Forearm of a 30 kg palletizing arm, between elbow and wrist. Datum in mm: elbow axis, x to the wrist, z up, y across.

- Elbow motor at y 0, body toward −y: pilot Ø95, four M8 on Ø130.
- Elbow reducer: flange Ø178 at y 53, pilot Ø150, twelve M8 on Ø164. The upper arm begins at y 92.
- Wrist pivot x 785, y −58 to 56: two bearings 25 × 52 × 16.25, 63.5 apart, seal Ø52 × 7; pin enters at y 56.
- Stop pads 40 × 14, two M4 24 apart, 132 from the elbow at y 81: one faces down at z −19, one faces up, 8 below the radial line at 156°.
- Harness: M32 × 1.5 fitting at (131,8,−59), tilted 19°; exit Ø30 at (610,22) and motor-cable window 60 × 27 at (225,22), both on −y.
- Access to the cables from +y, near x 208.
- Reducer runs in grease: two M10 × 1 taper plugs on the motor's side, 68 from the elbow axis.
- Zero mark Ø4 in the root's rim at 135°, y 60; a gauge joins it to the upper arm's, at y 103.
- Elbow torque 600 N m, 1,500 peak; accelerations to 12 m/s².
- Wood dust; 150 a year.

Every kilogram here loads both elbow and shoulder, so the forearm is a hollow aluminium casting, heat-treated to T6. Sand cores form the cable room, which a die would struggle to release.

Its shape follows the moment: 202 mm across at the elbow, 67 at the wrist, with 8 mm walls. Halfway along, the payload's 116 N m gives only 1 to 2 MPa, so the section is there for stiffness.

The motor sits in a round recess at the root, back to back with the reducer. That keeps the joint short across the arm and inside y 89, clear of the upper arm. The motor's M8 threads are 17 mm deep because they are in aluminium.

From the root the body is cranked sideways, so that it runs on to the wrist's eye. Metal stays solid round that eye for the bearing seats.

Thickened frames surround the window and the conduit's port. A small cover on the far side gives access to the cables. Two lugs carry the stop pads.

CAD program (CadQuery, mm):

```python
"""Forearm."""

import math
import cadquery as cq

DOWN = (0, 0, -1)
FAR = (0, 1, 0)
FRONT = (1, 0, 0)
FOREARM = 785
PITCH = {3: 0.5, 4: 0.7, 5: 0.8, 6: 1, 8: 1.25, 10: 1.5, 12: 1.75}
POINT = 0.3  # a 118 degree drill's point, in diameters
MOTOR_PILOT, MOTOR_CIRCLE, MOTOR_BOLT = 95, 130, 8  # 110 mm servo frame
REDUCER_PILOT, REDUCER_FLANGE, REDUCER_SEAT, REDUCER_RING = 75, 89, 26, 82
GREASE_WAY = 6
TAPER_PLUG, PLUG_PORT = (10, 1, 8), 11  # DIN 906: thread, pitch and length; its port is tapped so deep, and only a narrower way goes on
PIVOT_OD, PIVOT_WIDTH, PIVOT_SPAN = 52, 16.25, 63.5  # bearings 30205
BEARING_Z = 7.75
SEAT_FIT = 0.025  # a bearing's seat is P7
CORD_GROOVE = (2, 3.4)
GAUGE = 4  # each axis has a reamed mark on either side of its joint; a gauge with pins of this size enters both only at the axis's zero
CONDUIT_THREAD = (32, 1.5, 12)
CONDUIT_BORE = 25
PLUG_R = 68
PAD_BUFFER = (40, 14, 8)
PAD_BUFFER_HOLES = 24
FOLD_STOP = 108
ELBOW_MARKS_Y = (60, 103)
ELBOW_MARK_ANGLE = 135
FOLD_FACE, TAIL_LUG = 48, (22, 42, 14)  # added to FOLD_STOP, the angle of the lug on the forearm's tail; and that lug: thick at its tip and at its root, and the y where it begins
ROOT_R, TIP_R, FOREARM_WALL = 101, 33, 8
FOREARM_TOP = ((185, 98), (400, 83), (605, 60))
FOREARM_BOTTOM = ((190, -39), (320, -21), (470, -13), (600, -13), (690, -18))
FOREARM_NEAR = ((-110, 6), (0, -8), (95, -25), (190, -41), (290, -50), (500, -54), (830, -57))
FOREARM_FAR = ((-110, 70, 0), (95, 70, 120), (165, 55, 200), (830, 55, 0))
ROOT_RINGS = ((99, 82), (96, 89))
RECESS_R, RECESS_Y, ELBOW_SEAT_R, ELBOW_MOTOR_Y, ELBOW_REDUCER_Y = 91, 11, 78, 0, 27
TIP_Y = (-58, 56)
NEAR_WINDOW, NEAR_FRAME = (225, 22, 60, 27, 5), (78, 39, -51, -33)
NEAR_PADS = ((135, 46, 48, 17, -39), (335, 31, 20, 46, -57), (540, 19, 20, 32, -60))
COVER_AT, COVER, COVER_HOLES, COVER_WINDOW, COVER_Y = (208, 25), (82, 44, 2), (69, 32), (54, 24), 58
ELBOW_LUG = (112, 152, -19, 29, 88)
FOREARM_PORT, BELLY_SLOPE, BELLY_BOSS, FOREARM_EXIT, EXIT_D = (131, 8, -59), 19, (46, 12), (610, -49, 22), 30
ELBOW_MOTOR_THREAD = 17  # its screws have 15 of it, nearly two diameters, in the aluminium

ELBOW_FLANGE_Y, ROOT_WALL = ELBOW_REDUCER_Y + REDUCER_SEAT, ELBOW_REDUCER_Y - 2 - ELBOW_MOTOR_Y
PAD_U, PAD_Y = (ELBOW_LUG[0] + ELBOW_LUG[1]) / 2, ELBOW_LUG[4] - PAD_BUFFER[1] / 2
TAIL = -FOLD_FACE - FOLD_STOP


def polar(r, angle):
    return r * math.cos(math.radians(angle)), r * math.sin(math.radians(angle))


BELLY_PORT = cq.Plane(FOREARM_PORT, FAR, (polar(1, BELLY_SLOPE)[1], 0, -polar(1, BELLY_SLOPE)[0]))


def oblong(x, z, w, h, r, y0, y1):
    """A block with rounded corners, across the robot from y0 to y1."""
    return cq.Workplane("XZ", origin=(x, y0, z)).rect(w, h).extrude(y0 - y1).edges("|Y").fillet(r)


def disc(r, y0, y1, x=0, z=0):
    """A cylinder across the robot from y0 to y1."""
    return cq.Workplane("XZ", origin=(x, y0, z)).circle(r).extrude(y0 - y1)


def spun(profile, x=0):
    """Revolves a profile (radius, y) about an axis across the robot."""
    return cq.Workplane("XY", origin=(x, 0, 0)).polyline(profile).close().revolve(360, (0, 0, 0), (0, 1, 0))


def blind_holes(at, d, depth, drill, full):
    """Blind holes at the points of a workplane, each with the deeper drilled hole under it."""
    profile = [(0, 0), (d / 2, 0), (d / 2, -depth), (drill / 2, -depth), (drill / 2, -full), (0, -full - POINT * drill)]
    tool = cq.Workplane("XZ").polyline(profile).close().revolve(360, (0, 0, 0), (0, 1, 0)).val()
    return at.eachpoint(lambda place: tool.moved(place), True)


def tapped(at, m, depth, pitch=None):
    pitch = pitch or PITCH[m]
    return blind_holes(at, m, depth, round(m - pitch + 0.001, 1), depth + 3 * pitch)


def pad_holes(z):
    at = cq.Workplane(cq.Plane((PAD_U, PAD_Y, z), FRONT, DOWN))
    return tapped(at.pushPoints([(-PAD_BUFFER_HOLES / 2, 0), (PAD_BUFFER_HOLES / 2, 0)]), 4, 9)


def forearm_plan(wall=0):
    """The forearm from above: its root is cranked toward the upper arm."""
    plan = (
        cq.Workplane("XY", origin=(0, 0, -120))
        .spline([(x, y + wall) for x, y in FOREARM_NEAR])
        .polyline([(x, y - wall) for x, y, r in FOREARM_FAR[::-1]], includeCurrent=True)
        .close()
        .extrude(240)
    )
    for x, y, r in FOREARM_FAR[1:3]:
        plan = plan.edges(cq.selectors.NearestToPointSelector((x, y - wall, 0))).fillet(r)
    return plan


def forearm_side(wall=0):
    """The forearm from the side: a crowned back and an arched belly between the root and the tip."""
    root_top, root_back, root_bottom = [polar(ROOT_R - wall, a) for a in (90, 191.5, 293)]
    tip_top, tip_front, tip_bottom = [(FOREARM + u, v) for u, v in (polar(TIP_R - wall, a) for a in (80, -11.5, -103))]
    return (
        cq.Workplane("XZ", origin=(0, -70, 0))
        .moveTo(*root_top)
        .spline([*[(x, z - wall) for x, z in FOREARM_TOP], tip_top], tangents=[polar(1, 0), polar(1, -10)], includeCurrent=True)
        .threePointArc(tip_front, tip_bottom)
        .moveTo(*root_bottom)
        .spline([*[(x, z + wall) for x, z in FOREARM_BOTTOM], tip_bottom], tangents=[polar(1, 23), polar(1, -13)], includeCurrent=True)
        .moveTo(*root_bottom)
        .threePointArc(root_back, root_top)
        .wire()
        .extrude(-160)
    )


def forearm_casting():
    room = (
        forearm_side(FOREARM_WALL)
        .intersect(forearm_plan(FOREARM_WALL))
        .cut(disc(ROOT_R + 4, -70, 90))
        .cut(disc(TIP_R + 14, -70, 90, FOREARM))
    )

    # the lug that ends the fold
    (tip, root, start), face, end = TAIL_LUG, PAD_BUFFER[2], ELBOW_LUG[1] + 1
    tail = (
        cq.Workplane("XZ", origin=(0, start, 0))
        .polyline([(ELBOW_SEAT_R - 6, face), (end, face), (end, face + tip), (ELBOW_SEAT_R - 6, face + root)])
        .close()
        .extrude(start - ELBOW_LUG[4])
    )
    tail = tail.edges("|Y").edges(">X").edges("<Z").fillet(1)
    tail = tail.edges("|Y").edges(">X").edges(">Z").fillet(4)
    tail = tail.intersect(
        cq.Workplane("XY")
        .polyline([(0, start), (ROOT_R - 8, start), (end, PAD_Y - 2 * PAD_BUFFER[1]), (end, ELBOW_LUG[4]), (0, ELBOW_LUG[4])])
        .close()
        .extrude(100)
    )

    arm = forearm_side().intersect(forearm_plan())
    arm = (
        arm.edges()
        .filter(lambda e: abs(e.tangentAt(0.5).y) < 0.9 and not (e.geomType() == "LINE" and abs(e.tangentAt(0.5).z) > 0.99))
        .fillet(4)
    )
    (r0, y0), (r1, y1) = ROOT_RINGS
    arm = arm.union(spun([(0, 60), (r0 - 3, 60), (r0 - 3, 70), (r0 - 1, y0 - 4), (r0 - 1, y0), (r1, y0), (r1, y1), (0, y1)]))
    arm = arm.union(disc(TIP_R + 0.5, *TIP_Y, FOREARM))
    # a plain pad under the wrist's eye
    arm = arm.union(
        cq.Workplane("XZ", origin=(FOREARM, 0, 0))
        .polyline([(0, -TIP_R - 5), (11, -TIP_R - 5), (14, 4 - TIP_R), (0, 4 - TIP_R)])
        .close()
        .revolve(360, (0, 0, 0), (0, 1, 0))
    )
    for u, v, wide, high, y in NEAR_PADS:
        arm = arm.union(oblong(u, v, wide, high, 3, y, y + 13))
    arm = arm.union(oblong(*COVER_AT, *COVER[:2], 4, 50, COVER_Y))
    x0, x1, z0, z1, y = ELBOW_LUG
    arm = arm.union(oblong((x0 + x1) / 2, (z0 + z1) / 2, x1 - x0, z1 - z0, 2, 52, y))
    arm = arm.cut(oblong((x0 + x1 - 1) / 2, (z0 + z1 + 7) / 2, x1 - x0 - 17, z1 - z0 - 23, 3, 72, y))
    arm = arm.union(tail.rotate((0, 0, 0), (0, 1, 0), TAIL))
    arm = arm.cut(room)
    arm = arm.union(cq.Workplane(BELLY_PORT).circle(BELLY_BOSS[0] / 2).extrude(-BELLY_BOSS[1]))
    arm = arm.union(disc(ELBOW_SEAT_R + 3, ELBOW_MOTOR_Y, RECESS_Y))

    # the motor's recess and seat
    recess = spun([(0, -60), (RECESS_R + 1, -60), (RECESS_R, RECESS_Y), (ELBOW_SEAT_R + 1, RECESS_Y), (ELBOW_SEAT_R, ELBOW_MOTOR_Y), (0, ELBOW_MOTOR_Y)])
    recess = recess.faces(">Y").edges(cq.selectors.RadiusNthSelector(-1)).fillet(3)
    recess = recess.faces(">Y").edges(cq.selectors.RadiusNthSelector(0)).fillet(2)
    arm = arm.cut(recess)

    arm = arm.union(oblong(*NEAR_WINDOW[:2], *NEAR_FRAME[:2], 5, *NEAR_FRAME[2:]))
    arm = arm.cut(oblong(*NEAR_WINDOW, -60, -20))
    arm = arm.cut(oblong(*COVER_AT, *COVER_WINDOW, 6, 35, COVER_Y))
    arm = arm.cut(cq.Workplane(BELLY_PORT).workplane(offset=2).circle(CONDUIT_BORE / 2).extrude(-BELLY_BOSS[1] - 4))
    return arm.cut(disc(EXIT_D / 2, -65, -40, *FOREARM_EXIT[::2]))


arm = forearm_casting()

# elbow reducer flange and pilot H7, motor pilot H7 and the seat of the motor's O-ring
flange_r, pilot_r, motor_r = REDUCER_FLANGE + 1, REDUCER_PILOT, MOTOR_PILOT / 2
rim_y, groove_y = ROOT_RINGS[1][1], ELBOW_MOTOR_Y + CORD_GROOVE[0]
arm = arm.cut(
    spun([
        (0, rim_y), (flange_r + 0.8, rim_y), (flange_r, rim_y - 0.8), (flange_r, ELBOW_FLANGE_Y),
        (pilot_r + 1, ELBOW_FLANGE_Y), (pilot_r, ELBOW_FLANGE_Y - 1), (pilot_r, ELBOW_MOTOR_Y + ROOT_WALL),
        (motor_r, ELBOW_MOTOR_Y + ROOT_WALL), (motor_r, groove_y + 0.5), (motor_r + 0.5, groove_y),
        (motor_r + 3.5, groove_y), (motor_r + 3.5, ELBOW_MOTOR_Y), (0, ELBOW_MOTOR_Y),
    ])
)

# elbow reducer screws
arm = arm.cut(tapped(cq.Workplane("ZX", origin=(0, ELBOW_FLANGE_Y, 0)).polarArray(REDUCER_RING, 15, 360, 12), 8, 19))

# motor screws
motor_face = (0, ELBOW_MOTOR_Y, 0)
arm = arm.cut(tapped(cq.Workplane("XZ", origin=motor_face).polarArray(MOTOR_CIRCLE / 2, 45, 360, 4), MOTOR_BOLT, ELBOW_MOTOR_THREAD))

# conduit fitting
arm = arm.cut(cq.Workplane(BELLY_PORT).circle(CONDUIT_THREAD[0] / 2).extrude(-BELLY_BOSS[1]))

# grease plugs: a port, and a way from its floor through the wall
plugs = [(-PLUG_R, 0), (0, -PLUG_R)]
arm = arm.cut(tapped(cq.Workplane("XZ", origin=motor_face).pushPoints(plugs), TAPER_PLUG[0], PLUG_PORT, TAPER_PLUG[1]))
arm = arm.cut(cq.Workplane("XZ", origin=motor_face).pushPoints(plugs).circle(GREASE_WAY / 2).extrude(-ROOT_WALL))

# The stepped bore of the wrist pivot's eye: two bearing seats and the shoulder between them
seat_r, shoulder_r = (PIVOT_OD - SEAT_FIT) / 2, PIVOT_OD / 2 - 3
first_y = TIP_Y[1] - BEARING_Z - PIVOT_WIDTH
second_y = first_y - PIVOT_SPAN
arm = arm.cut(
    spun([
        (0, TIP_Y[1]), (seat_r + 0.8, TIP_Y[1]), (seat_r, TIP_Y[1] - 0.8), (seat_r, first_y),
        (shoulder_r, first_y), (shoulder_r, second_y),
        (seat_r, second_y), (seat_r, TIP_Y[0] + 0.8), (seat_r + 0.8, TIP_Y[0]), (0, TIP_Y[0]),
    ], FOREARM)
)

# cover
arm = arm.cut(
    cq.Workplane("XZ", origin=(COVER_AT[0], COVER_Y, COVER_AT[1]))
    .rect(*COVER_HOLES, forConstruction=True)
    .vertices()
    .circle(2)
    .extrude(COVER_Y - 47)
)

# root clamp and conduit clamp
for (u, v, wide, high, y), spots in ((NEAR_PADS[0], [(-9, 3), (9, -3)]), (NEAR_PADS[2], [(0, -9.5), (0, 9.5)])):
    arm = arm.cut(tapped(cq.Workplane("XZ", origin=(u, y, v)).pushPoints(spots), 5, 8))

# buffers
arm = arm.cut(pad_holes(ELBOW_LUG[2]))
arm = arm.cut(pad_holes(PAD_BUFFER[2]).rotate((0, 0, 0), (0, 1, 0), TAIL))

# zero mark
(u, v), (du, dv) = polar(ROOT_R, ELBOW_MARK_ANGLE), polar(1, ELBOW_MARK_ANGLE)
mark = cq.Workplane(cq.Plane((u, ELBOW_MARKS_Y[0], v), FAR, (du, 0, dv)))
arm = arm.cut(blind_holes(mark.pushPoints([(0, 0)]), GAUGE, 6, GAUGE - 0.2, 6.5))

result = arm
```
